When a fitter hangs a robot's heavy iron upper arm on a reducer, something has to centre it before the screws go in. That is this part's job, at the shoulder and again at the elbow: 800 a year, all the same.

Datum: the outer face of the arm's hub floor, which is 18 mm thick and has a Ø40.06 bore. Behind it the reducer's output has a Ø40 bore, 12 mm deep, with grease in its middle. A 2 mm O-ring lies in a Ø45.4 step round the arm's bore and must be covered. The heads of the arm's screws leave a free circle of Ø64 on the hub floor. Torque goes through those screws, not through this part. Fresh grease must be able to push the old grease out here. It is fitted to the arm beforehand and must come out from outside.

A stepped round part that only locates is a turning job. I use C45, blackened, so that the edge stands being pushed home under the arm's weight.

The spigot is Ø39.98 and 26 mm long: 18 mm through the arm's floor and 8 mm into the reducer, which leaves 4 mm free at the bottom. It has 0.02 mm of play in the reducer and 0.08 mm in the arm.

The flange, Ø62 × 5, covers the O-ring and stays 1 mm inside the screw heads. Three M4 screws on a 53 mm circle hold it from outside, beyond the O-ring's step.

A Ø28 bore lightens the spigot and stops 7 mm short of the outer face, so the plug also closes the grease room. An M6 thread through that web is the grease outlet; an M6 × 6 set screw shuts it except while greasing.

The part in build123d (millimetres):

```python
"""Locating plug."""

import math
from typing import NamedTuple
from build123d import *

X, Y, Z = Vector(1, 0, 0), Vector(0, 1, 0), Vector(0, 0, 1)
SHOULDER_X, SHOULDER_Z = 110, 395
LEAN = 38.5
WORLD = Location()
SHOULDER = Pos(SHOULDER_X, 0, SHOULDER_Z)
ARM = SHOULDER * Rot(0, -90 - LEAN, 0)  # x along the upper arm
LEAD_IN = 0.5
DRILL_POINT = 140
PITCH = {3: 0.5, 4: 0.7, 5: 0.8, 6: 1, 8: 1.25, 10: 1.5, 16: 1.5, 20: 1.5, 25: 1.5}  # fine from M16
TAP_DRILL = {3: 2.5, 4: 3.3, 5: 4.2, 6: 5, 8: 6.8, 10: 8.5, 16: 14.5, 20: 18.5, 25: 23.5}
CLEARANCE = {3: 3.4, 4: 4.5, 5: 5.5, 6: 6.6, 8: 9, 10: 11}
COUNTERBORE = {3: 6, 4: 8, 5: 10, 6: 11, 8: 15, 10: 18}
SLIP = 0.02


def facing(frame, way, x=0.0, y=0.0, z=0.0, across=None):
    """A place on a face of a link; its z points the way that the face looks."""
    return frame * Plane((x, y, z), x_dir=across or (Y if abs(way.X) == 1 else X), z_dir=way).location


def polar(radius, angle):
    return radius * math.cos(math.radians(angle)), radius * math.sin(math.radians(angle))


def ring(count, circle, start=0.0):
    return [polar(circle / 2, start + k * 360 / count) for k in range(count)]


def corners(width, height):
    return [(i * width / 2, j * height / 2) for i, j in ((1, 1), (-1, 1), (-1, -1), (1, -1))]


class Holes(NamedTuple):
    """Drilled holes, from the face at `at` downward."""

    name: str
    at: Location
    spots: list
    d: float
    depth: float
    thread: int = 0
    tap: float = 0
    sink: tuple = ()  # counterbore above the face: diameter, height
    through: bool = False
    reamed: bool = False
    point: float = DRILL_POINT
    mouth: float = 0  # a countersink of 90 degrees: its diameter at `at`


class Seat(NamedTuple):
    """A round bore or spot face that rises from its floor at `at`."""

    name: str
    at: Location
    d: float
    height: float
    fit: bool = False  # a register: finished, with a lead-in at its mouth
    spots: list = [(0, 0)]
    spigot: tuple = ()  # left standing in the middle: diameter, height
    lead: float | None = None

    @property
    def chamfer(self):
        return LEAD_IN * self.fit if self.lead is None else self.lead


class Flat(NamedTuple):
    """A milled face at `at`."""

    name: str
    at: Location
    length: float
    width: float
    height: float = 12
    corner: float = 10


class Track(NamedTuple):
    """A milled groove with round ends, on an arc about `at` and to either side of its x."""

    name: str
    at: Location
    radius: float
    angle: float  # from the middle to the centre of either end
    width: float
    height: float


class Screws(NamedTuple):
    """Cap screws whose heads bear at `at`, and which clamp `grip` millimetres."""

    name: str
    size: int
    length: int
    grip: float
    at: Location
    spots: list

    def places(self):
        return [self.at * Pos(*spot) for spot in self.spots]

    @property
    def title(self):
        return self.name.partition(",")[0]

    def clear(self, sink=0.0, depth=None):
        bore = (COUNTERBORE[self.size], sink) if sink else ()
        return Holes(self.title, self.at, self.spots, CLEARANCE[self.size], depth or self.grip, sink=bore, through=True)

    def tapped(self, through=0.0, deeper=0.0):
        return threads(self.title, self.at * Pos(0, 0, -self.grip), self.spots, self.size, self.length - self.grip + deeper, through)


def threads(name, at, spots, size, engaged, through=0.0):
    tap = through or math.ceil(2 * (engaged + 1.6 * PITCH[size])) / 2
    return Holes(name, at, spots, TAP_DRILL[size], through or tap + math.ceil(4 * PITCH[size]) / 2, size, tap, through=bool(through))


class Round(NamedTuple):
    """A turned shape along z: rows of (diameter, from, to), outside and inside."""

    outer: list
    inner: list = []


SHOULDER_FACE_Y = 105
HUB_WALL = 18
BIG_PLUG_AT = facing(ARM, Y, y=SHOULDER_FACE_Y + HUB_WALL)
PLUG_D = 40
LOCATING_PLUG = Round([(PLUG_D - SLIP, -HUB_WALL - 8, 0), (62, 0, 5)], [(28, -HUB_WALL - 8, -2)])  # the arm's spigot in a reducer's output
BIG_PLUG_SCREWS = Screws("Shoulder plug screw", 4, 12, 5, BIG_PLUG_AT * Pos(0, 0, 5), ring(3, 53))


def outline(points):
    """A closed sketch through the points; a third number rounds that corner."""
    if sum(a[0] * b[1] - b[0] * a[1] for a, b in zip(points, [*points[1:], points[0]])) < 0:
        points = points[::-1]
    with BuildSketch() as sketch:
        Polygon(*(p[:2] for p in points), align=None)
        for p in points:
            if len(p) > 2:
                fillet(sketch.vertices().sort_by_distance((*p[:2], 0))[0], p[2])
    return sketch.sketch


def rectangle(width, height, radius, x=0.0, y=0.0):
    if 2 * radius >= height:
        return Pos(x, y) * slot(width, height)
    return outline([(x + u, y + v, radius) for u, v in corners(width, height)])


def slot(length, width):
    with BuildSketch() as sketch:
        SlotOverall(length, width)
    return sketch.sketch


def spin(points, at=WORLD, mode=Mode.ADD):
    """Revolves (radius, z) points about the z of `at`."""
    return revolve(at * (Plane.XZ * outline(points)), Axis(at.position, Plane(at).z_dir), mode=mode)


def flank(rows, inside=False, lead=LEAD_IN):
    """The (radius, z) line of rows of diameters, with a lead-in on each edge that stands out."""
    way, points = -1 if inside else 1, []
    for k, (d, start, end) in enumerate(rows):
        for z, other, along in ((start, rows[k - 1] if k else None, 1), (end, rows[k + 1] if k + 1 < len(rows) else None, -1)):
            proud = way * (d - other[0]) / 2 if other else 2 * lead
            size = min(lead, (end - start) / 4) if proud >= 2 * lead else 0
            points += [(d / 2 - way * size, z), (d / 2, z + along * size)][::along] if size else [(d / 2, z)]
    return points


def section_of(shape, lead=LEAD_IN):
    """Half the section of a Round."""
    start, end = shape.outer[0][1], shape.outer[-1][2]
    inner = shape.inner
    if inner and inner[0][1] > start:
        inner = [(0, start, inner[0][1]), *inner]
    if inner and inner[-1][2] < end:
        inner = [*inner, (0, inner[-1][2], end)]
    line = [(0, z) if r <= lead else (r, z) for r, z in flank(inner, True, lead)] if inner else [(0, start), (0, end)]
    axis = [k for k, (r, z) in enumerate(line) if r == 0]
    line = [p for k, p in enumerate(line) if k not in axis[1:-1]]
    return flank(shape.outer, lead=lead) + line[::-1]


def tool_of(feature):
    """What a feature takes away at one spot, in its own place."""
    with BuildPart() as tool:
        if isinstance(feature, Flat):
            extrude(rectangle(feature.length, feature.width, feature.corner), feature.height)
        elif isinstance(feature, Track):
            with BuildSketch():
                with BuildLine(mode=Mode.PRIVATE) as middle:
                    CenterArc((0, 0), feature.radius, -feature.angle, 2 * feature.angle)
                SlotArc(middle.edge(), feature.width)
            extrude(amount=feature.height, dir=Z)
        elif isinstance(feature, Seat):
            r, top = feature.d / 2, feature.height
            floor = [(0, feature.spigot[1]), *flank([(feature.spigot[0], -2, feature.spigot[1])])[:1:-1], (feature.spigot[0] / 2, 0)] if feature.spigot else [(0, 0)]
            mouth = [(r, top - feature.chamfer), (r + feature.chamfer, top)] if feature.chamfer else [(r, top)]
            spin([*floor, (r, 0), *mouth, (0, top)])
        else:
            r, over = (feature.thread or feature.d) / 2, 1.5
            head = [(0, feature.sink[1]), (feature.sink[0] / 2, feature.sink[1]), (feature.sink[0] / 2, 0), (r, 0)] if feature.sink else [(0, over), (r, over)]
            if feature.mouth:
                head = [(0, over), (feature.mouth / 2 + over, over), (r, r - feature.mouth / 2)]
            if feature.through:
                spin([*head, (r, -feature.depth - over), (0, -feature.depth - over)])
            else:
                core = [(r, -feature.tap), (feature.d / 2, -feature.tap)] if feature.thread else []
                spin([*head, *core, (feature.d / 2, -feature.depth), (0, -feature.depth - feature.d / 2 / math.tan(math.radians(feature.point / 2)))])
    return tool.part


def machine(features, place=WORLD):
    """Cuts the features out of the part in hand, which sits at `place` in the robot."""
    for feature in features:
        at, tool = place.inverse() * feature.at, tool_of(feature)
        add([at * Pos(*spot) * tool for spot in getattr(feature, "spots", [(0, 0)])], mode=Mode.SUBTRACT)


LOCATING_PLUG_HOLES = [BIG_PLUG_SCREWS.clear(), threads("grease outlet", BIG_PLUG_SCREWS.at, [(0, 0)], 6, 0, 7)]
shape = LOCATING_PLUG
features = LOCATING_PLUG_HOLES
place = BIG_PLUG_AT
lead = LEAD_IN

with BuildPart() as piece:
    spin(section_of(shape, lead))
    machine(features, place)

result = piece.part
```
